Two of these stand at the back corners of a cable reel's frame. Measure from the top of the lower corner connector; the upper connector starts at 460 mm.

Both connectors are 30 mm cubes. Each sends a tongue 24 mm into the post's outer side and another into its rear: neck 5.8 mm wide, head 13 mm wide, lying 9.3 to 12.8 mm from the post's axis. The reel's side wall, 6 mm thick, enters the front face 8 mm deep on the centreline. A guard pane lies on the rear face and is held by M4 screws at 50, 230 and 410 mm, which reach 20 mm into the post.

If two people lift the 53 kg reel by its top rear bar, each post takes 260 N of pull. It lives in a van and gets damp. 480 a year.

Tongues, wall and flush faces all ask for a slot along the middle of a 30 mm side. Stock 30 × 30 profile in 6063-T6 has one on every side, so the post is a sawn length of 460 mm, already anodised against the damp. Milling slots into solid bar would cost far more and gain nothing.

The slot's mouth is 6.2 mm wide, which takes the 6 mm wall. It is 9 mm deep, so the wall's edge stops 1 mm above the floor. The lips are 2.2 mm thick and hold the tongues' heads.

The pane's screws pass through the rear slot and thread into the core. Of the 11 mm they reach into it, 5 mm cross the profile's centre bore, so 6 mm of thread holds. That is enough for a guard.

The section has about 460 mm² of metal, so 260 N makes 0.6 MPa. The connectors are the weaker link.

CAD program (FreeCAD, mm):

```python
"""Rear post."""

import FreeCAD as App
import Part
from FreeCAD import Vector

Y, Z = Vector(0, 1, 0), Vector(0, 0, 1)
REEL_H = 520
BAR = 30
SLOT = 6.2
SLOT_DEPTH = 9
LIP = 2.2
PANE_SCREWS_Z = (80, 260, 440)


BORE_D = 5


def profile_outline():
    """Profile 30 x 30 with four T-slots."""
    h, floor, lip = BAR / 2, BAR / 2 - SLOT_DEPTH, BAR / 2 - LIP
    side = [(h, -h + 1.2), (h, -SLOT / 2), (lip, -SLOT / 2), (lip, -7.5), (9.2, -7.5), (floor, -4.3), (floor, 4.3), (9.2, 7.5), (lip, 7.5), (lip, SLOT / 2), (h, SLOT / 2), (h, h - 1.2), (h - 0.35, h - 0.35)]
    return [Vector(u * c - v * s, u * s + v * c, 0) for c, s in ((1, 0), (0, 1), (-1, 0), (0, -1)) for u, v in side]


def profile(length):
    points = profile_outline()
    face = Part.Face(Part.makePolygon(points + points[:1]))
    bore = Part.makeCylinder(BORE_D / 2, length, Vector(0, 0, 0), Z)
    return face.extrude(Z * length).cut(bore)


def cross_holes(shape, d, places, way):
    for z in places:
        shape = shape.cut(Part.makeCylinder(d / 2, BAR, Vector(0, 0, z) - way * (BAR / 2), way))
    return shape


def make_rear_post():
    post = profile(REEL_H - 2 * BAR)
    return cross_holes(post, 4, [z - BAR for z in PANE_SCREWS_Z], Y)


result = make_rear_post()
Part.show(result)
```
